This lever keeps a drone's folding boom open. A thumb on its tail releases it, and a spring shuts it. Measure from the pivot axis, x toward the boom's tip, z up.

The pivot is a 5 x 18 mm steel pin that turns in a fixed lug 10 mm wide. A second such pin, at x = 29, z = 0, catches behind a hook, also 10 wide and 4 mm high above the axis. Both pins must stay fast in the lever. The spring, 7 mm outside, stands at x = -12 on a seat at z = -7.5 and is 19.5 long when shut.

The lug's front corner at x = 6, z = 10 must stay clear when shut. Opening ends at 26 degrees, on the lug's rear corner at x = -7.55, z = 8.

A hard touchdown pulls the catch pin away from the pivot with 650 N. Outdoor use; 900 a year.

The lever bridges lug and hook, so its section is a channel: 18 mm wide, as long as the pins, with a 10.4 mm slot over the 10 mm lug and hook. It is milled from 6061-T6 and anodised, with the pin holes left bare at 4.98 mm for a press fit.

The slot's roof lies at z = 10.5. That clears the front corner by 0.5 mm and meets the rear corner at 26 degrees: 7.55 sin 26 + 8 cos 26 = 10.5. No separate stop is needed. A pocket 1.5 mm deep in the roof seats the spring at z = 12.

The pull runs 12 mm below the middle of the bridge. It bends it with 650 x 12 = 7.8 N m, about 100 MPa at the lower edge against a yield of 276. The web is 4.5 mm thick, and the tail runs 18 mm behind the pivot for the thumb.

The part in FreeCAD (millimetres):

```python
"""Latch. About its pivot."""

import math
import FreeCAD as App
import Part
from FreeCAD import Vector

LUG_HALF = 5
LATCH_X = -7
LATCH_Z = 33
CATCH_X = 22
LATCH_PIN_D = 5
LATCH_PRESS = 0.02
LATCH_TAIL = -25
LATCH_NOSE = 33
LATCH_TOP = 48
LATCH_WEB = 43.5
LATCH_HALF = 9
SPRING_X = -19
SPRING_D = 7
SPRING_SEAT = 1.5
LATCH_SLOT = 2 * LUG_HALF + 0.4


def point(x, z):
    """A point of the side profile."""
    return Vector(x, -LATCH_HALF, z)


def polar(r, angle, centre=(0, 0)):
    return point(centre[0] + r * math.cos(math.radians(angle)), centre[1] + r * math.sin(math.radians(angle)))


tail, nose, catch, top = LATCH_TAIL - LATCH_X, LATCH_NOSE - LATCH_X, CATCH_X - LATCH_X, LATCH_TOP - LATCH_Z
web = LATCH_WEB - LATCH_Z
leg_r, fillet_r = 11 / 2, 3.2

outline = [(tail, top - 7), (tail, top - 2), (tail + 2, top), (nose - 2, top), (nose, top - 2), (nose, top - 7)]
side = Part.makePolygon([point(x, z) for x, z in outline]).Edges

# The underside, from nose to tail: each leg has a round end and a fillet on either side
last = point(nose, top - 7)
for x in (catch, 0):
    reach, height = leg_r + fillet_r, top - 7 - fillet_r
    for r, centre, angles in (
        (fillet_r, (x + reach, height), (90, 135, 180)),
        (leg_r, (x, 0), (0, -90, -180)),
        (fillet_r, (x - reach, height), (0, 45, 90)),
    ):
        start, middle, end = [polar(r, angle, centre) for angle in angles]
        side.append(Part.LineSegment(last, start).toShape())
        side.append(Part.Arc(start, middle, end).toShape())
        last = end
side.append(Part.LineSegment(last, point(tail, top - 7)).toShape())

lever = Part.Face(Part.Wire(side)).extrude(Vector(0, 2 * LATCH_HALF, 0))

for x in (0, catch):
    lever = lever.cut(Part.makeCylinder((LATCH_PIN_D - LATCH_PRESS) / 2, 2 * LATCH_HALF + 2,
                                        Vector(x, -LATCH_HALF - 1, 0), Vector(0, 1, 0)))

lever = lever.cut(Part.makeBox(3 * nose, LATCH_SLOT, 30, Vector(-1.5 * nose, -LATCH_SLOT / 2, web - 30)))
lever = lever.cut(Part.makeCylinder(SPRING_D / 2 + 0.5, SPRING_SEAT, Vector(SPRING_X - LATCH_X, 0, web)))

result = lever
Part.show(result)
```
